- Job: carries the identity of an indoor mobile robot: maker, type, serial number, year, voltage and mass, six lines in all.
- Seat: a flat, painted metal face at the robot's front, 112 mm above the floor. The free field there is 75 mm wide and 34 mm high.
- Reading: by someone crouching half a metre away, so letters about 3 mm high.
- Surroundings: people's legs and clothes brush past; the face is wiped with household cleaner.
- Life: as long as the robot. No load.
- Need: 60 a year, each with its own serial number.

Six lines of 3 mm letters at a 4.5 mm pitch take 5 x 4.5 + 3 = 25.5 mm, so the plate is 30 mm high. At 58 mm wide it leaves a border inside the 75 x 34 mm field.

I choose 0.5 mm aluminium 5052-H32. It takes a lasting mark, stands up to cleaner and hardly projects from the face. The blank is laser-cut, which needs no tool for 60 a year, and tumbled to take off the burr. Its corners are rounded to 2 mm so that clothes don't catch on them.

There are no holes: nothing loads the plate, and its whole back can be bonded to the flat face. The text is marked on the finished blank, since each serial number differs.

CAD program (build123d, mm):

```python
"""Type plate."""

from build123d import *

TYPE_PLATE = (58, 30, 0.5)
LEFT, RIGHT, FRONT, BACK, UP, DOWN = (Vector(*v) for v in ((1, 0, 0), (-1, 0, 0), (0, -1, 0), (0, 1, 0), (0, 0, 1), (0, 0, -1)))


def outline(*corners):
    """A polygon; a third number rounds that corner."""
    with BuildSketch() as flat:
        turn = sum(a[0] * b[1] - a[1] * b[0] for a, b in zip(corners, corners[1:] + corners[:1]))
        Polygon(*[c[:2] for c in (corners if turn > 0 else corners[::-1])], align=None)
        for x, y, radius in (c for c in corners if len(c) == 3):
            fillet(flat.vertices().sort_by_distance((x, y, 0))[0], radius)
    return flat.sketch


def oblong(u0, u1, v0, v1, radius=0):
    return outline(*[(u, v, radius) if radius else (u, v) for u, v in ((u0, v0), (u1, v0), (u1, v1), (u0, v1))])


def slab(sketch, axis, start, end, mode=Mode.ADD):
    """Extrudes a sketch between two places on an axis; the sketch's axes are the other two, in order."""
    plane, way = {"x": (Plane.YZ.offset(start), LEFT), "y": (Plane.XZ.offset(-start), BACK), "z": (Plane.XY.offset(start), UP)}[axis]
    extrude(plane * sketch, abs(end - start), way if end > start else -way, mode=mode)


with BuildPart() as plate:
    slab(oblong(-TYPE_PLATE[0] / 2, TYPE_PLATE[0] / 2, -TYPE_PLATE[1] / 2, TYPE_PLATE[1] / 2, 2), "z", 0, TYPE_PLATE[2])

result = plate.part
```
